At one end of a syringe pump's deck, a block holds the lead screw's thrust bearing and two guide rods, and houses the belt drive behind a 1.5 mm cover; 400 a year, dripped on and wiped with ethanol. Depths count from its face toward the pusher, heights from the deck: the bearing (14 × 7 mm) sits 3 to 10 mm deep on the screw's axis at height 13, beside an 8 mm collar, and 8 mm rods enter 11 mm at ±29, height 19. Over the bearing go a round-ended retainer (31 × 18 × 3 mm, M3 at ±10.5) and, 13.5 mm deep, a motor plate 42 mm wide that rises to 29.5 (M4 at ±16, heights 4 and 22); pulley and screw end reach 38 mm deep, the deck ends at 43 and has M4 screws at depths 11 and 31, ±39, and 4.5 mm holes for a key at depth 5.5, ±29, and a jam puts 740 N on the screw either way.

Bearing seat and rod bores must be parallel, so one block of 6061 holds them all, milled with these bores in one set-up and then anodised. It measures 42 × 90 × 34 mm.

The bearing's seat is 6.8 mm deep. The 7 mm ring stands 0.2 mm proud, and the retainer nips it before touching the pocket's floor. Behind the ring, a shoulder from 11 to 14 mm takes the pull: 740 N / 59 mm² = 13 MPa. The retainer's pocket has round ends, since square corners would break into the M4 threads.

The pulley bay is 46 mm wide and 30 high, which leaves the motor plate 2 mm at each side and 0.5 mm above when it is raised. It is open below for the belt and has a shallow recess for the cover. Set screws from below, 5.5 mm behind the face, lock the rods, so they can be tightened after the pusher has been slid along them.

The part in OpenSCAD (millimetres):

```openscad
// Drive housing.

$fn = 96;
eps = 0.01;

X = [1, 0, 0];
Z = [0, 0, 1];
PITCH = [[3, 0.5], [4, 0.7], [5, 0.8], [6, 1], [8, 1.25]];

function pattern(us, vs) = [for (u = us, v = vs) [u, v]];

SHEET = 1.5;
ROD_D = 8;
ROD_Y = 29;
ROD_Z = 19;
SCREW_Z = 13;
HOUSING_L = 42;
HOUSING_W = 90;
HOUSING_H = 34;
EDGE_R = 3;
RODS = pattern([-ROD_Y, ROD_Y], [ROD_Z]);
FIXED_BEARING = [5, 8.5, 14];  // 30/5, double-row angular contact: bore, inner ring, outside
FIXED_W = 7;
BEARING_WALL = 3;
BEARING_RELIEF = 11;
COLLAR_HOLE = 9;
BEARING_X = -BEARING_WALL - FIXED_W;
PLATE_T = 3;
RETAINER_L = 31;
RETAINER_W = 18;
RETAINER_TAP = 6;
RETAINER_HOLES = pattern([-10.5, 10.5], [SCREW_Z]);
RETAINER_PLAY = 0.6;
RETAINER_FLOOR = BEARING_X + 0.2;  // the narrowest bearing still stands proud, so the retainer nips it
BAY_X = BEARING_X - PLATE_T - 0.5;
BAY_W = 46;  // room for the motor plate
BAY_H = 30;
BAY_R = 6.5;
CAP_W = 72;
CAP_H = 32;
CAP_HOLES = pattern([-30, 30], [7]);
HOUSING_FEET = pattern([-31, -11], [-39, 39]);
ROD_LOCK = 5.5;  // set screw from the block's face
MOUNT_HOLES = pattern([-16, 16], [SCREW_Z - 9, SCREW_Z + 9]);

// Points (y, z) on the plane at x.
function across(x, points) = [for (p = points) [x, p[0], p[1]]];

// Points (x, y) on the plane at z.
function level(z, points) = [for (p = points) [p[0], p[1], z]];

module bore(points, into, d, depth) {
    for (p = points)
        translate(p)
            rotate([0, acos(into[2]), atan2(into[1], into[0])])
                translate([0, 0, -eps])
                    cylinder(d = d, h = depth + eps);
}

// Blind metric threads, drilled three pitches deeper.
module tapped(points, into, d, depth) {
    pitch = lookup(d, PITCH);
    bore(points, into, d, depth);
    bore(points, into, d - pitch, depth + 3 * pitch);
}

// An upright section whose top edges are round; below extends its foot.
module arch(w, h, r, below = 0) {
    hull() {
        translate([-w / 2, -below])
            square([w, h - r + below]);
        for (side = [-1, 1])
            translate([side * (w / 2 - r), h - r])
                circle(r);
    }
}

module slot(l, w) {
    hull()
        for (side = [-1, 1])
            translate([side * (l - w) / 2, 0])
                circle(d = w);
}

// Extrudes a (y, z) section from x0 to x1.
module along_x(x0, x1) {
    translate([x0, 0, 0])
        rotate([90, 0, 90])
            linear_extrude(height = x1 - x0)
                children();
}

module housing() {
    seat = [[BEARING_X, 0, SCREW_Z]];
    difference() {
        along_x(-HOUSING_L, 0)
            arch(HOUSING_W, HOUSING_H, EDGE_R);
        along_x(-HOUSING_L - eps, BAY_X)
            arch(BAY_W, BAY_H, BAY_R, eps);
        along_x(-HOUSING_L - eps, SHEET - HOUSING_L)
            arch(CAP_W, CAP_H, BAY_R, eps);
        along_x(BAY_X - eps, RETAINER_FLOOR)
            translate([0, SCREW_Z])
                slot(RETAINER_L + RETAINER_PLAY, RETAINER_W + RETAINER_PLAY);
        bore(seat, X, FIXED_BEARING[2], FIXED_W);
        bore(seat, X, BEARING_RELIEF, FIXED_W + 0.5);
        bore(seat, X, COLLAR_HOLE, -BEARING_X + eps);
        tapped(across(RETAINER_FLOOR, RETAINER_HOLES), X, 3, RETAINER_TAP);
        bore(across(0, RODS), -X, ROD_D, HOUSING_L + eps);
        tapped(across(BAY_X, MOUNT_HOLES), X, 4, 8);
        tapped(across(SHEET - HOUSING_L, CAP_HOLES), X, 3, 6);
        tapped(level(0, HOUSING_FEET), Z, 4, 11);
        bore([for (p = RODS) [-ROD_LOCK, p[0], 0]], Z, 4, ROD_Z);
    }
}

housing();
```
